Design the upper housing of a mini servo: it closes the gear room, holds the output's upper bearing and hangs the servo from its mount. Heights are from its lower rim, 35 x 15 mm, and lengths from the output axis, 7.3 mm from one end. An 8 mm bearing, 2 mm wide, sits at 10.8 mm and takes up to 110 N. Two 1.5 mm gear pins at 7.75 and 14.35 mm end at 12 mm. The output wheel, 6.1 mm in radius, fills 4.2 to 8 mm; above it a 30 degree tab of 5.6 mm radius, 1.9 mm high, must stop after 180 degrees of travel at 0.245 N m. A wheel of 4.84 mm radius turns round the nearer pin from 8.3 to 10.5 mm; its top is sunk round the pin, from 4 mm across at the face to 3 mm at the hub, which ends at 10 mm. The gear on the farther pin ends at 10.5 mm. The mount's face is at 4.4 mm, with 2.6 mm screws at 41.6 x 8 mm and 6.5 mm washers. Four 1.6 mm case screws rise 5.9 mm into the corners. The 5 mm output shaft goes out through the top to a horn that turns from 14 mm up. A label of 13.8 x 10.6 mm, 0.15 mm thick, lies on top, its middle 15.1 mm from the axis. 30,000 a year.

One moulding can hold bearing, pins, stops and lugs in line with each other, and PA6-GF30 is stiff enough for 110 N at the bearing. The mould parts at the underside of the lugs, so the walls are drafted 1 degree both ways from there.

The roof follows the gears. A hump covers the two pins and a round boss covers the bearing, with walls of about 1.1 mm where the gears leave room. The bearing seat is 8.03 mm wide, with three evenly spaced crush ribs, 0.05 mm high, to keep the outer ring in the cover when it is lifted off, and it ends under a lip with a 6.6 mm hole. A plain seat, 0.01 mm tight, would not surely hold the ring: a moulded 8 mm bore in PA6-GF30 varies by about 0.03 mm either way, so the ring could be up to 0.02 mm loose. Over the same spread the ribs bite 0.02 to 0.05 mm. They begin 0.3 mm inside the seat, so that the ring enters straight. At 110 N they give, and the wall of the seat, at most 0.03 mm away, carries the ring. Bosses inside reach down to the gears and give the pins their sockets.

The stops are the two ends of a 210 degree track: 180 degrees of travel plus the 30 degree tab. The lugs are 2.5 mm thick with 4 mm holes open to the end, and a 0.15 mm recess seats each washer. Corner posts have 1.25 mm pilots for the case screws.

The model, in build123d:

```python
"""Top cover. Heights here are from the underside of the whole servo case, so the cover's lower rim is at COVER_Z."""

import math
from collections import namedtuple
from build123d import *

CASE_L, CASE_W, CASE_H, CASE_R = 35, 15, 29.2, 1
CASE_X1 = 7.3  # output axis to the near end wall
CASE_X0 = CASE_X1 - CASE_L
CASE_X = CASE_X1 - CASE_L / 2
DRAFT = 1
WALL = 1.1
RIB = 0.8
PLAY = 0.05  # at thrust faces
GAP = 0.2  # between faces that pass each other
LEAD_IN, INSIDE_R = 0.3, 0.3
DECK_Z = 13.8
COVER_Z = 15.6
CASE_SCREW_L = 20
CASE_SCREW_Z = 1.5
CASE_SCREW_INSET = 1.7
CASE_SCREW_PILOT = 1.25
CASE_SCREWS = [(CASE_X + sx * (CASE_L / 2 - CASE_SCREW_INSET), sy * (CASE_W / 2 - CASE_SCREW_INSET)) for sx in (-1, 1) for sy in (-1, 1)]
TIP_ROOM = 0.6
POST_R = 1.7
LUG_Z, LUG_T, LUG_SPAN, LUG_W = 20, 2.5, 49, 14.8
LUG_PITCH_X, LUG_PITCH_Y, LUG_HOLE, LUG_SLOT = 41.6, 8, 4, 2.2
LUG_SEAT_D, LUG_SEAT_H = 7.2, 0.15
WASHER_Z = LUG_Z + LUG_T - LUG_SEAT_H
LUG_XS = [CASE_X - LUG_PITCH_X / 2, CASE_X + LUG_PITCH_X / 2]
LUG_HOLES = [(x, side * LUG_PITCH_Y / 2) for x in LUG_XS for side in (-1, 1)]
SHOULDER_X, SHOULDER_Z, RIDGE_X, RIDGE_Z, EAVES_Z = -24, 24, -1.5, 27.8, 23
HUMP_Z, HUMP_NECK_R = 28.5, 1.5
HUMP_FOOT = dict(z=23.6, x0=-26.5, half=7.3, tail_r=5, x1=-7.6, neck_x=-5.8, neck=5.5)
HUMP_TOP = dict(z=HUMP_Z, x0=-23.2, half=6.6, tail_r=2.8, x1=-8, neck_x=-6.3, neck=4.8)
BOSS_R, BOSS_FOOT_R, BOSS_FOOT_Z, BOSS_HOLE = 6.2, 7.05, 24.6, 6.6
EDGE_R = 0.3
LABEL_X, LABEL_L, LABEL_W, LABEL_R, LABEL_T = -15.1, 13.8, 10.6, 1, 0.15
LABEL_RIM = 0.2
HUMP_ROOM_X0, HUMP_ROOM_X1, HUMP_ROOM_W, HUMP_ROOM_R = -22.4, -9.4, 11.2, 2
Teeth = namedtuple("Teeth", "module count shift trim backlash angle")
BACKLASH = 0.03
PINION_1, WHEEL_2 = Teeth(0.3, 12, 0.25, 0, BACKLASH, 25), Teeth(0.3, 32, -0.25, 0, BACKLASH, 25)
WHEEL_4 = Teeth(0.4, 23, -0.35, 0.05, BACKLASH, 25)
PINION_4, OUTPUT_WHEEL = Teeth(0.5, 8, 0.3, 0.08, BACKLASH, 25), Teeth(0.5, 23, -0.3, 0, BACKLASH, 25)
PIN_B_X = -OUTPUT_WHEEL.module * (PINION_4.count + OUTPUT_WHEEL.count) / 2
PIN_A_X = PIN_B_X - WHEEL_2.module * (PINION_1.count + WHEEL_2.count) / 2
FACE_1, FACE_2, FACE_3, FACE_4, OUTPUT_FACE = 0.8, 1, 1.2, 2.2, 3.8
GEAR_GAP = 6 * PLAY  # between gears that pass each other: twice the end float on a pin, which has three thrust faces
WHEEL_1_Z = COVER_Z + GEAR_GAP
WHEEL_2_Z = WHEEL_1_Z + FACE_1 + GEAR_GAP
WHEEL_3_Z = WHEEL_2_Z + FACE_2 + GEAR_GAP
OUTPUT_Z = WHEEL_3_Z + FACE_3 + GEAR_GAP
WHEEL_4_Z = OUTPUT_Z + OUTPUT_FACE + GEAR_GAP
TRAIN_TOP = WHEEL_4_Z + FACE_4
HUB_4_L = 1.7
THRUST_A_Z, THRUST_B_Z = TRAIN_TOP + PLAY, WHEEL_4_Z + HUB_4_L + PLAY  # the bosses of the cover
PIN_D = 1.5
PIN_L = 13.8
PIN_CHAMFER = 0.15
PIN_BOSS_R = 2
GEAR_COLLAR_R = 1.35
Bearing = namedtuple("Bearing", "bore outside width")
UPPER_BEARING = Bearing(5, 8, 2)
UPPER_BEARING_Z = TRAIN_TOP + GEAR_GAP
SEAT_ROOM = 0.03  # on the diameter, so that the tightest moulded bore still takes the ring
SEAT_RIB_R, SEAT_RIB_H = 0.2, 0.05  # crush ribs that grip the outer ring
TAB_R, TAB_H, TAB_ANGLE, STOP_ANGLE, STOP_BACK_X = 5.6, 1.9, 30, 90, -2.8
GEAR_ROOM = 0.2
BASE = (Align.CENTER, Align.CENTER, Align.MIN)


def level(z):
    return Plane.XY.offset(z)


def polar(radius, degrees):
    return radius * math.cos(math.radians(degrees)), radius * math.sin(math.radians(degrees))


def drafted(sketch, height, angle=DRAFT):
    """The sketch raised, or sunk by a negative height, with sides that lean in by the angle."""
    with BuildPart() as solid:
        for face in sketch.faces():
            with BuildPart() as prism:
                extrude(face, amount=height, dir=(0, 0, 1))
                draft(prism.faces() - prism.faces().filter_by(Plane.XY), Plane(face.center(), z_dir=(0, 0, height)), angle)
    return solid.part


def tip_radius(teeth):
    return teeth.module * (teeth.count / 2 + 1 + teeth.shift - teeth.trim)


def sector(radius, angle):
    """A slice of a disc, centred on +x."""
    with BuildSketch() as outline:
        with BuildLine():
            Polyline(polar(radius, -angle / 2), (0, 0), polar(radius, angle / 2))
            ThreePointArc(polar(radius, -angle / 2), (radius, 0), polar(radius, angle / 2))
        make_face()
    return outline.sketch


def case_outline():
    with BuildSketch() as outline:
        with Locations((CASE_X, 0)):
            RectangleRounded(CASE_L, CASE_W, CASE_R)
    return outline.sketch


def corners(radius):
    """A round about each case screw, squared off out through its corner of the case."""
    with BuildSketch() as outline:
        for x, y in CASE_SCREWS:
            with Locations((x + math.copysign(CASE_SCREW_INSET, x - CASE_X), y + math.copysign(CASE_SCREW_INSET, y))):
                RectangleRounded(2 * (radius + CASE_SCREW_INSET), 2 * (radius + CASE_SCREW_INSET), radius)
    return outline.sketch


def room_outline(post_r):
    """The inside of a cover, between its walls and corner posts."""
    with BuildSketch() as outline:
        with Locations((CASE_X, 0)):
            Rectangle(CASE_L - 2 * WALL, CASE_W - 2 * WALL)
        add(corners(post_r), mode=Mode.SUBTRACT)
    return outline.sketch


def hump_outline(z, x0, half, tail_r, x1, neck_x, neck):
    with BuildSketch(level(z)) as outline:
        side = [(x0, half), (x1, half), (neck_x, neck), (0, neck)]
        Polygon(*[(x, -y) for x, y in side], *reversed(side), align=None)
        fillet(outline.vertices().group_by(Axis.X)[0], tail_r)
        fillet(outline.vertices().filter_by_position(Axis.X, x1 - GAP, neck_x + GAP), HUMP_NECK_R)
    return outline.sketch


room_z = SHOULDER_Z - WALL
gear_room_z = OUTPUT_Z + OUTPUT_FACE + GEAR_GAP
seat_top = UPPER_BEARING_Z + UPPER_BEARING.width
with BuildPart() as cover:
    # Skirt and walls, drafted both ways from the underside of the lugs, under a pitched roof
    add(drafted(level(LUG_Z) * case_outline(), CASE_H - LUG_Z))
    add(drafted(level(LUG_Z) * case_outline(), COVER_Z - LUG_Z))
    with BuildSketch(Plane.XZ):
        Polygon((CASE_X0, 0), (CASE_X1, 0), (CASE_X1, EAVES_Z), (RIDGE_X, RIDGE_Z), (SHOULDER_X, SHOULDER_Z), (CASE_X0, SHOULDER_Z), align=None)
    extrude(amount=CASE_W, both=True, mode=Mode.INTERSECT)
    fillet([edge for edge in cover.edges() if edge.bounding_box().min.Z > EAVES_Z - GAP], GAP)
    # Gear hump and bearing boss
    with BuildPart() as hump:
        loft([hump_outline(**HUMP_FOOT), hump_outline(**HUMP_TOP)])
        fillet(hump.edges().group_by(Axis.Z)[-1], EDGE_R)
    with BuildSketch(Plane.XZ) as boss:
        Polygon((0, LUG_Z), (BOSS_FOOT_R + PLAY, LUG_Z), (BOSS_FOOT_R, BOSS_FOOT_Z), (BOSS_R, CASE_H), (0, CASE_H), align=None)
        fillet(boss.vertices().group_by(Axis.Y)[-1].sort_by(Axis.X)[-1], EDGE_R)
    revolve(axis=Axis.Z)
    # Lugs with open slots, and a shallow seat for each washer
    with BuildPart() as lugs:
        with BuildSketch(level(LUG_Z)):
            with Locations((CASE_X, 0)):
                RectangleRounded(LUG_SPAN, LUG_W, CASE_R)
        extrude(amount=LUG_T, taper=DRAFT)
        fillet(lugs.edges().group_by(Axis.Z)[-1], GAP)
        with Locations([(x, y, WASHER_Z) for x, y in LUG_HOLES]):
            Cone(LUG_SEAT_D / 2 - LUG_SEAT_H, LUG_SEAT_D / 2, LUG_SEAT_H, align=BASE, mode=Mode.SUBTRACT)
    with BuildSketch(level(LUG_Z)):
        for x, y in LUG_HOLES:
            with Locations((x, y)):
                Circle(LUG_HOLE / 2)
                Rectangle(LUG_HOLE + WALL, LUG_SLOT, align=(Align.MIN if x > 0 else Align.MAX, Align.CENTER))
    extrude(amount=LUG_T, mode=Mode.SUBTRACT)
    # Recess for the label
    with BuildSketch(level(HUMP_Z)):
        with Locations((LABEL_X, 0)):
            RectangleRounded(LABEL_L + 2 * LABEL_RIM, LABEL_W + 2 * LABEL_RIM, LABEL_R + LABEL_RIM)
    extrude(amount=-LABEL_T, mode=Mode.SUBTRACT)
    # Gear room
    add(drafted(level(COVER_Z) * room_outline(POST_R), room_z - COVER_Z), mode=Mode.SUBTRACT)
    with BuildPart(mode=Mode.SUBTRACT) as hump_room:
        with BuildSketch(level(room_z)):
            with Locations(((HUMP_ROOM_X0 + HUMP_ROOM_X1) / 2 - WALL / 2, 0)):
                RectangleRounded(HUMP_ROOM_X1 - HUMP_ROOM_X0 + 2 * WALL, HUMP_ROOM_W + WALL, HUMP_ROOM_R + WALL)
        with BuildSketch(level(HUMP_Z - WALL)):
            with Locations(((HUMP_ROOM_X0 + HUMP_ROOM_X1) / 2, 0)):
                RectangleRounded(HUMP_ROOM_X1 - HUMP_ROOM_X0, HUMP_ROOM_W, HUMP_ROOM_R)
        loft()
        fillet(hump_room.edges().group_by(Axis.Z)[-1], INSIDE_R)
    for x, wheel, z0, z1 in ((PIN_B_X, WHEEL_4, room_z, UPPER_BEARING_Z), (0, OUTPUT_WHEEL, COVER_Z, gear_room_z)):
        with Locations((x, 0, z0)):
            Cone(tip_radius(wheel) + GEAR_ROOM + 2 * PLAY, tip_radius(wheel) + GEAR_ROOM, z1 - z0, align=BASE, mode=Mode.SUBTRACT)
    with BuildSketch(level(room_z)) as coring:
        with Locations((PIN_B_X, 0)):
            Rectangle(STOP_BACK_X - PIN_B_X, CASE_W - 2 * WALL - 2 * GAP, align=(Align.MIN, Align.CENTER))
        fillet(coring.vertices(), EDGE_R)
    extrude(amount=gear_room_z + TAB_H - room_z, taper=DRAFT, mode=Mode.SUBTRACT)
    # Track of the stop tab: its two ends are the stops
    with BuildSketch(level(gear_room_z)):
        add(sector(TAB_R + GEAR_ROOM, 2 * STOP_ANGLE + TAB_ANGLE))
    extrude(amount=TAB_H, mode=Mode.SUBTRACT)
    # Seat for the MR85 bearing, with a lead-in
    seat_r = (UPPER_BEARING.outside + SEAT_ROOM) / 2
    with BuildSketch(Plane.XZ):
        Polygon((0, gear_room_z), (seat_r + GAP, gear_room_z), (seat_r + GAP, UPPER_BEARING_Z - LEAD_IN), (seat_r, UPPER_BEARING_Z),
                (seat_r, seat_top), (BOSS_HOLE / 2, seat_top), (BOSS_HOLE / 2, CASE_H), (0, CASE_H), align=None)
    revolve(axis=Axis.Z, mode=Mode.SUBTRACT)
    # Its three crush ribs begin a little way in, so that the ring enters straight
    with BuildSketch(level(UPPER_BEARING_Z + LEAD_IN)):
        with PolarLocations(seat_r + SEAT_RIB_R - SEAT_RIB_H, 3, start_angle=60):
            Circle(SEAT_RIB_R)
    extrude(amount=UPPER_BEARING.width - LEAD_IN)
    # Sockets for the gear pins and pilot holes for the case screws
    for x, z in ((PIN_A_X, THRUST_A_Z), (PIN_B_X, THRUST_B_Z)):
        with BuildPart() as socket_boss:
            with Locations((x, 0, z)):
                Cylinder(PIN_BOSS_R, HUMP_Z - RIB - z, align=BASE)
            chamfer(socket_boss.edges().sort_by(Axis.Z)[0], PIN_BOSS_R - GEAR_COLLAR_R)
        with Locations((x, 0, z)):
            Cylinder(PIN_D / 2, DECK_Z + PIN_L + PLAY - z, align=BASE, mode=Mode.SUBTRACT)
            Cone(PIN_D / 2 + PIN_CHAMFER, PIN_D / 2, PIN_CHAMFER, align=BASE, mode=Mode.SUBTRACT)
    with Locations([(x, y, COVER_Z) for x, y in CASE_SCREWS]):
        Cylinder(CASE_SCREW_PILOT / 2, CASE_SCREW_Z + CASE_SCREW_L + TIP_ROOM - COVER_Z, align=BASE, mode=Mode.SUBTRACT)

result = cover.part
```
